Fitters working under a lift table swing up a steel prop and lower the deck onto it. You are designing the small bracket that the prop hinges on.

The prop is a flat bar, 36 mm wide, 15.9 mm thick and about 3.5 kg. It lies along the top of the base member when parked and swings up by 93°. Its hinge is a shoulder screw: 12 mm shoulder, 16 mm long, then an M10 thread 15 mm long. The hinge axis must be 18.1 mm above the base, so that the prop's rounded end just clears it.

When in use, the prop stands on the base with its own foot, so the bracket sees only the prop's weight and a careless kick. It stands beside the prop and must not rise above it when parked. Painted steel base; 480 a year.

Because the deck's load goes through the prop's foot into the base, this lug only locates the hinge. A plain block is enough: 36 mm wide and 36.1 mm high, level with the parked prop's bar, so nothing catches on it.

The thickness comes from the screw. Its thread is 15 mm long, so 15.88 mm plate takes all of it in one tapped M10 hole and needs no nut on the far side. The hole sits 18.1 mm above the lower edge, which makes the edge itself the height gauge when the lug is set on the base.

It is laser-cut from S235, then drilled and tapped. The flat foot, 36 x 15.88 mm, is welded on the three sides away from the prop, where the bead cannot foul it.

The part in FreeCAD (millimetres):

```python
"""Prop lug. The origin is on the hinge axis, in the face toward the prop; y points up, and the foot stands on the base at y = -18.1."""

import FreeCAD as App
import Part
from FreeCAD import Vector

T16 = 15.88
PROP_W = 36
PROP_Z = PROP_W / 2 + 0.1

t = T16
bores = [(0, 0, 10)]

result = Part.makeBox(PROP_W, PROP_Z + PROP_W / 2, t, Vector(-PROP_W / 2, -PROP_Z, 0))
for x, y, d in bores:
    result = result.cut(Part.makeCylinder(d / 2, t + 2, Vector(x, y, -1)))

Part.show(result)
```
